The battery of a small quadcopter is strapped onto this deck, which also closes the electronics bay below. Datum: centre line x = 0, y toward the tail, mm.

- It rests on posts and is held by M3 screws from above at (±10.3, -88), (±10.3, -3.2), (±12.7, 76) and (±18.1, -123.7).
- Pegs of two side walls come up from below at (±12.8, 11.7) and (±12.8, 64.7). They are 2.3 across and 1.8 long.
- The battery presses down with 68 N at full thrust, between y = -82 and 74.
- It lies on a rubber pad 2 mm thick, glued onto the deck and cut away round the screw heads, which are 1.65 mm high.
- Straps pass round the deck's sides.
- An action camera's mount shares the four front screws.
- Rotor discs come in to x = ±39.7 at the front and ±29 at the rear.
- Every gram counts. Dry air up to 45 °C. The shop holds no carbon-fibre laminate.

The deck is a beam on posts, and its longest span is 84.8 mm. Suppose the whole 68 N lay spread over that span: the moment is 68 x 84.8 / 8 = 721 N mm. The plate is 31 mm wide there, less two slots of 5.3 mm, which leaves 20.4 mm. At 2 mm thick the stress is 721 / 13.6 = 53 MPa, about half of what phenolic laminate bears. The real battery is longer than the span, so it loads it less.

The outline is routed from flat sheet. It stays narrow where the straps go round, and widens to 44 mm at the nose, because the front screws stand 36.2 mm apart. It is 208 mm long.

Twelve slots along the middle take out about 2.6 g. The peg holes go right through; pegs of 1.8 mm stay below the upper face. The screw heads stand 1.65 mm above it, and the 2 mm pad keeps the battery 0.35 mm clear of them, so nothing lifts or dents the battery. The deck must not fly without its pad.

The model, in CadQuery:

```python
"""Top plate."""

import math
import cadquery as cq

TOP_T = 2
M3_CLEAR = 3.2
FRONT_POST, MID_POST, REAR_POST = (10.3, -88), (10.3, -3.2), (12.7, 76)
VTX_Y = 38.2
TOP_EDGE = [(6, 78, 2), (9.5, 80.3, 2), (15.5, 80.3, 2), (18, 77.5, 2), (18.5, 62, 3), (15.5, 56, 3), (15.5, 6.5, 3), (18.8, 3, 2), (18.8, -5.5, 2), (15.5, -9.5, 3), (15.5, -96, 3), (22, -102.5, 3), (22, -127.8, 3)]
SLOT_IN, SLOT_OUT, SLOT_R, SLOT_REPEAT = 2.5, 7.8, 1.1, -85.2
SLOT_ENDS = [(63.3, 67.3, 42.7, 46.5), (41, 37.3, 23.5, 20), (14.3, 17.8, 11.7, 8.6)]  # y of the corners: inner rear, outer rear, outer front, inner front
CAGE_TOP = (18.1, -123.7)
PEG = (12.8, 26.5)
PEG_HOLE = 2.5


def both_sides(points):
    """A whole outline, or all places, from those on the +x side."""
    return points + [(-x, y) for x, y in points[::-1]]


def edges_at(corners):
    """A test for upright edges at corners (x, y), on either side."""
    return lambda e: any(math.dist((abs(e.Center().x), e.Center().y), c) < 1e-4 for c in corners)


SHORT_POSTS, LONG_POSTS = both_sides([FRONT_POST, MID_POST]), both_sides([REAR_POST])
PEGS = both_sides([(PEG[0], VTX_Y + end * PEG[1]) for end in (1, -1)])

plate = cq.Workplane("XY").polyline(both_sides([c[:2] for c in TOP_EDGE])).close().extrude(TOP_T)
for radius in (2, 3):
    corners = [c[:2] for c in TOP_EDGE if c[2] == radius]
    plate = plate.edges("|Z").filter(edges_at(corners)).fillet(radius)

for ends in SLOT_ENDS:
    slot = (
        cq.Workplane("XY")
        .polyline(list(zip((SLOT_IN, SLOT_OUT, SLOT_OUT, SLOT_IN), ends)))
        .close()
        .extrude(TOP_T)
        .edges("|Z")
        .fillet(SLOT_R)
    )
    for k in (0, 1):
        tool = slot.translate((0, k * SLOT_REPEAT, 0))
        plate = plate.cut(tool).cut(tool.mirror("YZ"))

result = (
    plate.faces(">Z")
    .workplane(origin=(0, 0, 0))
    .pushPoints(SHORT_POSTS + LONG_POSTS + both_sides([CAGE_TOP]))
    .hole(M3_CLEAR)
    .faces(">Z")
    .workplane(origin=(0, 0, 0))
    .pushPoints(PEGS)
    .hole(PEG_HOLE)
)
```
